This half-housing holds the left ends of a toy's gear train and its motor. From the mid-plane, with x forward and heights above the body's seam, two 2 mm shafts in 4.2 mm bushes lie at (−9.5, 7.5) and (12.2, 7.5), a 7.2 mm journal, at full diameter up to 12.1 mm from the mid-plane, at (1.0, 7.5) and a 9.2 mm journal at (23, 11.5). The wheels reach 10.1 mm from the mid-plane, and a link slides past outside at 12.6 mm; a 3 mm nub on it, at (−29.5, 1.8), reaches in to 11.8 mm and slides on the end wall. A rubber ring of 7 × 1 mm must brake the 7.2 mm journal. The motor, 25 × 20 × 15 mm, lies lengthwise with its front at x −22.6; posts of the body clamp the housing at x 37.5 and −44, 6 and 13 mm out. A twisted leg loads the 7.2 mm journal with 150 N up or down. Two leaf switches and eight 0.9 mm leads must be held, and 100,000 halves are needed a year.

Splitting the housing on the mid-plane lets every wheel drop in from one side. ABS moulding gives the bearing seats, bosses and pockets in one shot.

- **Width:** the end wall runs from 10.2 to 11.6 mm. The bosses round the axes reach 12.4 mm, 0.2 mm short of the link.
- **Journals:** the bores have 0.15 mm of play. Behind a seat for a friction ring, 0.7 mm of bore carries the 7.2 mm journal, so the forced load gives 150/(7.2 × 0.7) = 30 MPa. That is the tightest spot.
- **Lugs:** both are 1.5 mm thick. A web and a gusset tie the rear one to the side wall, because the 150 N would otherwise bend it alone.
- **Closing:** three spigots, 0.9 mm high, centre the other half round its screws.
- **Wiring:** two pegs set each switch square, notches let its leads out, and a hook holds all eight leads.

The part in CadQuery (millimetres):

```python
"""Left gearbox half: x is forward, y is up from the body's seam, and the half lies on the negative z side of the mid-plane."""

import math
import cadquery as cq

SHOULDER_X = 23
WALL = 1.5
THIN = 1.2
DRAFT = 0.6
PILOT = 1.85
CLEAR = 2.5
BOSS = 4.8
MODULE = 0.5
PINION = 10
SECOND = 32
THIRD = 35
FOURTH = 36
TRAIN_Z = 7.5
LEVER = 11.5
CRANK_AT = (SHOULDER_X, LEVER)
THIRD_AT = (SHOULDER_X - math.sqrt((MODULE * (PINION + FOURTH) / 2) ** 2 - (LEVER - TRAIN_Z) ** 2), TRAIN_Z)
POSTURE_AT = (THIRD_AT[0] - MODULE * (PINION + THIRD) / 2, TRAIN_Z)
CROWN_AT = (POSTURE_AT[0] - MODULE * (PINION + SECOND) / 2, TRAIN_Z)
MOTOR_X = CROWN_AT[0] - 13.1
MOTOR_LONG = 25
MOTOR_WIDE = 20
MOTOR_HIGH = 15
TIGHT = 0.06
BUSH_D = 4.2
BUSH_LONG = 2.3
BUSH_FLANGE = (5.4, 0.8)
DRAG_CORD, DRAG_SEAT = 1, 0.8  # the ring on the 7.2 mm journal is squeezed 20%, for about 0.015 N m; the 9.2 mm journal's ring sits in the other half
BOX_IN, BOX_OUT, BOX_BOSS, BOX_REAR, GEAR_ROOM = 10.2, 11.6, 12.4, -39, 9.8
BOX_SCREWS = [(6.5, 18.4), (-19, 18.4), (31.4, 2.4)]
CRANK_JOURNAL = 9.2
POSTURE_JOURNAL = 7.2
CAM_FLAT = 3.8
LEAF_FROM = -13.5
LEAF_BLOCK = 5
PEG_D = 1.2
HOOK_Z, HOOK_GAP, HOOK_DEEP = 22.7, 2, 4.4  # the hook on the gearbox holds the eight leads in two layers
REAR_SCREW = (-44, 13)
DOWEL = (37.5, 6)
WEB_X, WEB_HIGH, WEB_REACH, GUSSET_HIGH = REAR_SCREW[0] + BOSS / 2, 4.5, 14.2, 9  # the web of the rear lug stands between the body's post and the hind leg's lever, whose tip sweeps to x -40


def sin(degrees):
    return math.sin(math.radians(degrees))


def cos(degrees):
    return math.cos(math.radians(degrees))


def tan(degrees):
    return math.tan(math.radians(degrees))


def pin(at, d, length):
    """A round upright pin or hole from at."""
    return cq.Workplane("XY", origin=at).circle(d / 2).extrude(length)


def pilot(at, d, depth, draft=0.0):
    """A cored hole downward from at, with a lead-in; a screw's has draft."""
    floor = d / 2 - depth * tan(draft)
    return (
        cq.Workplane("XZ")
        .polyline([(0, 0), (d / 2 + 0.3, 0), (d / 2, -0.3), (floor, -depth), (0, -depth)])
        .close()
        .revolve(360, (0, 0), (0, 1))
        .translate(at)
    )


def rib(xs, ys, zs, draft=DRAFT):
    """A block that has these sizes at the first of its two z values, and widens by the draft toward the second."""
    (x0, x1), (y0, y1), (z0, z1) = xs, ys, zs
    length = abs(z1 - z0)
    grow = max(0, length * tan(draft))
    wide, narrow = (z1, z0) if draft > 0 else (z0, z1)
    plane = cq.Plane(((x0 + x1) / 2, (y0 + y1) / 2, wide), (1, 0, 0), (0, 0, 1 if narrow > wide else -1))
    return cq.Workplane(plane).rect(x1 - x0 + 2 * grow, y1 - y0 + 2 * grow).extrude(length, taper=abs(draft))


def bar(a, b):
    """A flat outline that joins two circles (x, y, r)."""
    (ax, ay, ar), (bx, by, br) = a, b
    way = math.degrees(math.atan2(by - ay, bx - ax))
    open_by = math.degrees(math.acos((ar - br) / math.hypot(bx - ax, by - ay)))

    def rim(x, y, r, angle):
        return (x + r * cos(way + angle), y + r * sin(way + angle))

    return (
        cq.Workplane("XY")
        .moveTo(*rim(*a, open_by))
        .threePointArc(rim(*a, 180), rim(*a, -open_by))
        .lineTo(*rim(*b, -open_by))
        .threePointArc(rim(*b, 0), rim(*b, open_by))
        .close()
        .val()
    )


def stud(at, d, length):
    """A pin with a chamfered end."""
    return pin(at, d, length).faces(">Z").chamfer(0.3)


def gear_room(wall):
    """The outline round the gears and the motor, that much outside their room."""
    r = GEAR_ROOM + wall
    rear = BOX_REAR if wall else MOTOR_X + THIN
    outline = cq.Sketch()
    for a, b in ((CROWN_AT, THIRD_AT), (THIRD_AT, CRANK_AT), (POSTURE_AT, CRANK_AT)):
        outline = outline.face(bar((*a, r), (*b, r)))
    outline = (
        outline.push([((rear + CROWN_AT[0]) / 2, TRAIN_Z)])
        .rect(CROWN_AT[0] - rear, MOTOR_HIGH + 0.3 + 2 * wall)
        .reset()
    )
    if wall:
        outline = (
            outline.push(BOX_SCREWS)
            .circle(BOSS / 2 + 0.1)
            .reset()
            .face(bar((*BOX_SCREWS[1], BOSS / 2 + 0.15), (CROWN_AT[0] - 7, TRAIN_Z + 4, 6)))
            .face(bar((*BOX_SCREWS[2], BOSS / 2 + 0.15), (CRANK_AT[0] + 2, CRANK_AT[1] - 4.5, 6.5)))
        )
    return outline.clean()


def motor_room():
    return rib(
        (WEB_X - 0.2, MOTOR_X),
        (TRAIN_Z - MOTOR_HIGH / 2 - 0.02, TRAIN_Z + MOTOR_HIGH / 2 + 0.02),
        (MOTOR_WIDE / 2 + 0.05, -1),
    )


def gearbox_half():
    """The right half, before its screw holes; the torso's posts clamp its two lugs."""
    (front_x, front_y), (rear_x, rear_y) = DOWEL, REAR_SCREW
    half = cq.Workplane("XY").placeSketch(gear_room(THIN)).extrude(BOX_OUT, taper=DRAFT)
    for at, d in (
        (CROWN_AT, BUSH_FLANGE[0]),
        (THIRD_AT, BUSH_FLANGE[0]),
        (POSTURE_AT, POSTURE_JOURNAL + 2 * DRAG_SEAT),
        (CRANK_AT, CRANK_JOURNAL + 2 * DRAG_SEAT),
    ):
        half = half.union(pin((*at, BOX_OUT), d + 2 * THIN, BOX_BOSS - BOX_OUT))

    motor_end = MOTOR_X - MOTOR_LONG
    for xs, ys, zs in (
        ((BOX_SCREWS[2][0], front_x + 2.8), (-WALL - 0.06, 0.06), (0, front_y + 2.6)),
        ((motor_end - 1.4, BOX_REAR + 1), (-WALL - 0.1, -0.02), (0, 9)),
        ((rear_x - 2.8, rear_x + 2.8), (-WALL - 0.05, 0.05), (8, rear_y + 2.2)),
        ((motor_end - 1.3, motor_end - 0.05), (-1, 2.3), (0, 6)),
        # braces for the lugs
        ((BOX_SCREWS[2][0], front_x - 2.2), (-1, 2), (0, front_y + 2.4)),
        ((rear_x, BOX_REAR + 2), (-WALL - 0.02, -0.1), (8.5, BOX_OUT - 0.2)),
        # this web and the gusset tie the rear lug to the side wall, for the link's thrust when a hind leg is forced
        ((WEB_X, WEB_X + WALL), (-WALL - 0.05, WEB_HIGH), (0, WEB_REACH)),
    ):
        half = half.union(rib(xs, ys, zs, -DRAFT))
    gusset = (
        cq.Workplane("XY")
        .polyline([(WEB_X + 0.5, -1), (BOX_REAR + 1, -1), (BOX_REAR + 1, GUSSET_HIGH), (WEB_X + 0.5, WEB_HIGH - 0.5)])
        .close()
        .extrude(BOX_OUT, taper=DRAFT)
    )
    half = half.union(gusset)

    room = cq.Workplane("XY").placeSketch(gear_room(0)).extrude(BOX_IN, taper=DRAFT)
    post_r = (BOSS - 0.2) / 2
    for at in BOX_SCREWS:
        room = room.cut(
            cq.Workplane(obj=cq.Solid.makeCone(post_r, post_r + BOX_IN * tan(DRAFT), BOX_IN, cq.Vector(*at, 0)))
        )
    half = half.cut(room).cut(motor_room())
    motor_nose = cq.Plane((MOTOR_X - 1, TRAIN_Z, 0), (0, 0, 1), (1, 0, 0))
    half = half.cut(cq.Workplane(motor_nose).circle(6.1 / 2).extrude(3))

    for x, y in (DOWEL, REAR_SCREW):
        half = half.cut(rib((x - CLEAR / 2, x + CLEAR / 2), (-2, 0.5), (y - CLEAR / 2, y + 4)))
    for at in (CROWN_AT, THIRD_AT):
        half = half.cut(pin((*at, BOX_IN), BUSH_D - TIGHT, BUSH_LONG))
        half = half.cut(pin((*at, BOX_IN), BUSH_FLANGE[0] + 0.1, BUSH_FLANGE[1]))
    half = half.cut(pin((*CRANK_AT, 0), CRANK_JOURNAL + 0.15, 13))
    return half.cut(pin((*POSTURE_AT, 0), POSTURE_JOURNAL + 0.15, 13))


LEAVES = [(*at, -BOX_IN) for at in (CRANK_AT, POSTURE_AT)]
LEAF_PEGS = [(LEAF_FROM + x, CAM_FLAT + 0.6) for x in (1.2, LEAF_BLOCK - 1.2)]  # two pegs set each switch square to its cam


def wire_notches():
    """The switches' leads leave straight up through them, along the wall and behind the wheels."""
    notch = rib((LEAF_FROM - 0.2, LEAF_FROM + LEAF_BLOCK + 0.2), (CAM_FLAT + 2.6, 13), (0.4, 11))
    return [notch.translate(leaf) for leaf in LEAVES]


def hook_slot():
    return rib((SHOULDER_X - 1.3, SHOULDER_X + 1.3), (HOOK_Z, HOOK_Z + HOOK_GAP), (-HOOK_DEEP, 0.5))


def drag_seat(at, d):
    return pilot((*at, -BOX_IN), d + 2 * DRAG_SEAT, DRAG_CORD + 0.2)


def make_left_gearbox_half():
    half = gearbox_half().mirror("XY")
    for at in BOX_SCREWS:
        half = half.union(stud((*at, 0), 3.4, 0.9))
    for x, y, z in LEAVES:
        for px, py in LEAF_PEGS:
            half = half.union(stud((x + px, y + py, z), PEG_D, 2.6))
    half = half.union(
        rib((SHOULDER_X - 1.2, SHOULDER_X + 1.2), (HOOK_Z - 0.8, HOOK_Z + HOOK_GAP + THIN), (-HOOK_DEEP - THIN, 0))
    )
    for at in BOX_SCREWS:
        half = half.cut(pilot((*at, 0.9), PILOT, 9, DRAFT))
    for notch in wire_notches():
        half = half.cut(notch)
    return half.cut(hook_slot()).cut(drag_seat(POSTURE_AT, POSTURE_JOURNAL))


result = make_left_gearbox_half()
```
